This is the right-hand wall of a band saw's welded base, 475 mm deep, 400 a year. Heights count from the floor, depths from the frame's front. The wall's ends stand on 5 mm foot plates 70 mm long; it carries the deck at 760 mm, and the floor sheet's underside lies at 50 mm. A front sill up to 120 mm starts 20 mm in from the wall's outer face; above it the front is open for the wheel door. The wall takes its M6 knob screw 11 mm deep at 419 mm, two M4 switch screws 44 mm deep at 540 and 560 mm, and an M12 cable gland 183 mm deep at 603 mm. Behind a partition runs a self-cooled 1.5 kW motor, its axis at 198 mm, which needs air but no falling chips. The wall bears half the loaded saw, about 2,100 N.

Weight hardly matters here: the two 90 mm legs stand on 70 mm of foot plate each, which makes 2 x 70 x 3 = 420 mm², so 2,100 N gives 5 MPa. The 3 mm of DC01 is there for welding and for the switch's M4 threads, which get four turns.

**Front edge.** It's free for 640 mm between sill and deck, so I fold a 20 mm lip inward. The sill butts against the lip's end, and the door closes in front of a straight edge.

**Foot.** An arch 295 mm long is cut out up to the floor sheet, so the wall reaches down only at its ends.

**Air.** Six louvres, 105 mm long and 50 mm apart, stand beside and above the motor at 172 to 422 mm. Their hoods open downward, so chips that fall along the wall pass them.

A turret punch with standard tools makes the louvres and all holes but the knob's; then the wall is bent, drilled, tapped, welded and powder coated. The knob's hole ends only 2 mm from the bend, which would pull it out of round, so it's drilled after bending.

The model, in build123d:

```python
"""Base side."""

from functools import cache
from build123d import *

BACK = (1, 0, 0)
LEFT = (0, 1, 0)
RIGHT = (0, -1, 0)
UP = (0, 0, 1)
CUT = Mode.SUBTRACT
ON_BASE = (Align.CENTER, Align.CENTER, Align.MIN)
SKIN = 3
BASE_RIGHT, BASE_DEEP, DECK_Z, DECK_T = -130, 475, 766, 6
UNDER_DECK = DECK_Z - DECK_T
LIP = 20
FOOT_Z = 5
ARCH_X = 90
ARCH_Z = 50
LOUVRE_L, LOUVRE_W, LOUVRE_H = 105, 20, 8
LOUVRE_ZS = [172 + 50 * k for k in range(6)]
KNOB_X = 11
LOWER_KNOB_Z = 419
LOWER_SWITCH_Z = 550
SWITCH_HOLE_X = 44
SWITCH_HOLE_DZ = 10
LOWER_GLAND = (183, BASE_RIGHT, 603)


def at(point, way=UP, spin=0):
    """The place whose z axis points along way; on an upright face its y axis points up."""
    level = Vector(UP).cross(Vector(way))
    return Plane(point, x_dir=level if level.length > 1e-6 else BACK, z_dir=way).location * Rot(0, 0, spin)


def block(x0, x1, y0, y1, z0, z1, mode=Mode.ADD):
    with Locations(((x0 + x1) / 2, (y0 + y1) / 2, (z0 + z1) / 2)):
        Box(abs(x1 - x0), abs(y1 - y0), abs(z1 - z0), mode=mode)


def bosses(d, points, way, length, mode=Mode.ADD):
    with Locations(*[at(point, way) for point in points]):
        Cylinder(d / 2, length, align=ON_BASE, mode=mode)


def holes(d, points, way, depth):
    bosses(d, points, way, depth, CUT)


def outline(plane, corners):
    """A sketch through corners (u, v) or (u, v, radius)."""
    with BuildSketch(plane) as sketch:
        Polygon(*[corner[:2] for corner in corners], align=None)
        for u, v, radius in (corner for corner in corners if len(corner) == 3 and corner[2]):
            fillet(sketch.vertices().sort_by_distance((u, v, 0))[0], radius)
    return sketch.sketch


def sketch_plane(axis, place):
    return {"X": (Plane.YZ.offset(place), BACK), "Y": (Plane.XZ.offset(-place), LEFT), "Z": (Plane.XY.offset(place), UP)}[axis]


def prism(axis, start, end, corners, mode=Mode.ADD):
    """An outline extruded along X (corners are y, z), Y (x, z) or Z (x, y)."""
    plane, way = sketch_plane(axis, start)
    extrude(outline(plane, corners), amount=end - start, dir=way, mode=mode)


def folded(axis, start, end, path, t, radius=None):
    """Sheet of thickness t to the left of path, bent with an inside radius of t unless another is given."""
    radius = radius or t
    points = [Vector(*point) for point in path]
    runs = [(b - a).normalized() for a, b in zip(points, points[1:])]
    near, far = [], []
    for point, before, after in zip(points, [runs[0], *runs], [*runs, runs[-1]]):
        turn = before.cross(after).Z
        other = point + Vector(UP).cross(before + after) * (t / (1 + before.dot(after)))
        radii = (0, 0) if abs(turn) < 1e-6 else (radius + t, radius) if turn > 0 else (radius, radius + t)
        near.append((point.X, point.Y, radii[0]))
        far.append((other.X, other.Y, radii[1]))
    prism(axis, start, end, near + far[::-1])


@cache
def louvre_hood():
    with BuildPart() as hood:
        prism("X", -LOUVRE_L / 2, LOUVRE_L / 2, [(-LOUVRE_W / 2, 0), (LOUVRE_W / 2, 0), (-LOUVRE_W / 2, LOUVRE_H)])
        prism("Y", -LOUVRE_W, LOUVRE_W, [(-LOUVRE_L / 2, 0), (LOUVRE_L / 2, 0), (0, LOUVRE_L / 2)], Mode.INTERSECT)
    return hood.part


def louvres(x, y, way, t):
    """A stack of hoods that open downward."""
    hood = louvre_hood()  # the punch's hood has mitred ends, not round ones
    for sunk, mode in ((0, Mode.ADD), (t, CUT)):
        with Locations(*[at((x, y, z), way) * Pos(0, 0, -sunk) for z in LOUVRE_ZS]):
            add(hood, mode=mode)


def door_fitting_holes(side, knob_z, switch_z, gland):
    holes(6, [(KNOB_X, side, knob_z)], LEFT, SKIN)
    holes(4, [(SWITCH_HOLE_X, side, switch_z + dz) for dz in (-SWITCH_HOLE_DZ, SWITCH_HOLE_DZ)], LEFT, SKIN)
    holes(12.2, [gland], LEFT, SKIN)


with BuildPart() as side:
    folded("Z", FOOT_Z, UNDER_DECK, [(0, BASE_RIGHT + LIP), (0, BASE_RIGHT), (BASE_DEEP, BASE_RIGHT)], SKIN)
    block(ARCH_X, BASE_DEEP - ARCH_X, BASE_RIGHT, 0, 0, ARCH_Z, CUT)
    door_fitting_holes(BASE_RIGHT, LOWER_KNOB_Z, LOWER_SWITCH_Z, LOWER_GLAND)
    louvres(BASE_DEEP / 2, BASE_RIGHT, RIGHT, SKIN)

result = side.part
```
